- Lower half of a slide-in battery for a small quadcopter.
- Datum: floor midway between the rotors; the tail is +y.
- Cell: lithium pouch, 20 x 40 x 7.5 mm, centred at y 9.6. It may swell by a tenth in thickness.
- Protection board: 20.4 x 7.1 x 0.8 mm, centred at y -15.65, underside z 3.1. On it a connector, 15 mm wide, faces forward at y -20.5 and reaches up to the lid.
- Lid: underside z 10.2, reaching to y 32.8. It stops the cell's rear end.
- Bay: front wall at y -20.7, open at the tail and below; guide lugs leave 23.7 mm of width. Nothing may touch the floor at z 0.
- A thumb underneath draws the pack out against 11 N.
- A damaged cell must not set the case burning.
- 20,000 a year.

Beside a lithium cell the case should put itself out, so the tray is moulded in flame-retardant PC-ABS, which also welds well to a lid of the same plastic.

It is a plain tub, 23 mm wide at the bottom, with 1.1 mm side walls, clear of the lugs. The floor's inside is at z 1.8, so a 7.5 mm cell has 0.9 mm to swell below the lid. It has 0.4 mm play on each side and at its front.

Two ledges at z 3.1 carry the protection board. A low wall parts it from the cell and ends 0.1 mm under the board's top face, so the cell's tabs pass over. The front wall has a 15.2 mm notch for the connector.

Three cross ridges, 0.4 mm high, give the thumb its grip near the tail. They end at z 0.3, so the pack stays off the floor. Everything draws straight up or down, without slides.

The part in FreeCAD (millimetres):

```python
"""Battery tray."""

import math
import FreeCAD as App
import Part
from FreeCAD import Vector

WALL = 1.2
DRAFT = 0.6
CELL_W, CELL_L, CELL_T, CELL_Y = 20, 40, 7.5, 9.6
CELL_PLAY, CELL_SWELL = 0.4, 0.9  # on each side and end; over the cell, for its tape and a tenth of swelling
CASE_WALL = 1.1
PACK_Z = 0.7
PACK_FRONT = -20.5
PACK_REAR = 32.8
GRIP_H = 0.4
PACK_W, LID_Z = CELL_W + 2 * (CELL_PLAY + CASE_WALL), PACK_Z + CASE_WALL + CELL_T + CELL_SWELL
PARTITION_Y = CELL_Y - CELL_L / 2 - CELL_PLAY - CASE_WALL / 2
HEADER_W = 15
PACK_BOARD_Z = 3.1
THIN_BOARD = 0.8


def lean(height, angle=DRAFT):
    return abs(height) * math.tan(math.radians(angle))


def outline(x0, x1, y0, y1, z, r=0):
    """A rectangular wire at height z, with corners of radius r."""
    if not r:
        return Part.makePolygon([Vector(x0, y0, z), Vector(x1, y0, z), Vector(x1, y1, z), Vector(x0, y1, z), Vector(x0, y0, z)])
    d = r * math.sqrt(0.5)
    return Part.Wire([
        Part.makeLine(Vector(x0 + r, y0, z), Vector(x1 - r, y0, z)),
        Part.Arc(Vector(x1 - r, y0, z), Vector(x1 - r + d, y0 + r - d, z), Vector(x1, y0 + r, z)).toShape(),
        Part.makeLine(Vector(x1, y0 + r, z), Vector(x1, y1 - r, z)),
        Part.Arc(Vector(x1, y1 - r, z), Vector(x1 - r + d, y1 - r + d, z), Vector(x1 - r, y1, z)).toShape(),
        Part.makeLine(Vector(x1 - r, y1, z), Vector(x0 + r, y1, z)),
        Part.Arc(Vector(x0 + r, y1, z), Vector(x0 + r - d, y1 - r + d, z), Vector(x0, y1 - r, z)).toShape(),
        Part.makeLine(Vector(x0, y1 - r, z), Vector(x0, y0 + r, z)),
        Part.Arc(Vector(x0, y0 + r, z), Vector(x0 + r - d, y0 + r - d, z), Vector(x0 + r, y0, z)).toShape(),
    ])


def rib(x0, x1, y0, y1, root, tip, r=0, draft=DRAFT):
    """A drafted rib or pocket with the given outline at its tip."""
    more = lean(tip - root, draft)
    x0, x1 = min(x0, x1), max(x0, x1)
    wide = outline(x0 - more, x1 + more, y0 - more, y1 + more, root, r + more if r else 0)
    return Part.makeLoft([wide, outline(x0, x1, y0, y1, tip, r)], True, True)


def receptacle_notch():
    return rib(-HEADER_W / 2 - 0.1, HEADER_W / 2 + 0.1, PACK_FRONT - 1, PACK_FRONT + 2, LID_Z + 0.1, PACK_BOARD_Z + THIN_BOARD, draft=3)


def edges_at(shape, z):
    return [e for e in shape.Edges if all(abs(v.Z - z) < 1e-4 for v in e.Vertexes)]


half, floor, grow = PACK_W / 2, PACK_Z + CASE_WALL, lean(LID_Z - PACK_Z)
p = rib(-half, half, PACK_FRONT + grow, PACK_REAR - grow, LID_Z, PACK_Z, 1.2)
p = p.makeChamfer(0.4, edges_at(p, PACK_Z))
p = p.cut(rib(-half + CASE_WALL, half - CASE_WALL, PACK_FRONT + grow + CASE_WALL, PACK_REAR - grow - WALL, LID_Z + 0.1, floor, 0.4))
p = p.makeFillet(0.3, edges_at(p, floor))
p = p.cut(receptacle_notch())
# Ledges for the board, and the lower half of the wall between board and cell; the cell's tabs pass over it
ribs = [rib(s * (half - 2), s * (half - 0.5), PACK_FRONT + 0.5, PARTITION_Y, floor - 0.1, PACK_BOARD_Z) for s in (-1, 1)]
ribs.append(rib(-half + 0.5, half - 0.5, PARTITION_Y - CASE_WALL / 2, PARTITION_Y + CASE_WALL / 2, floor - 0.1, PACK_BOARD_Z + THIN_BOARD - 0.1))
# Ridges for the thumb that draws the pack out
ridge = rib(-half + 3, half - 3, -CASE_WALL / 2, CASE_WALL / 2, PACK_Z + 0.1, PACK_Z - GRIP_H, draft=10)
ribs += [ridge.translated(Vector(0, PACK_REAR - 1.5 - 2.5 * k, 0)) for k in range(3)]

result = p.multiFuse(ribs).removeSplitter()
Part.show(result)
```
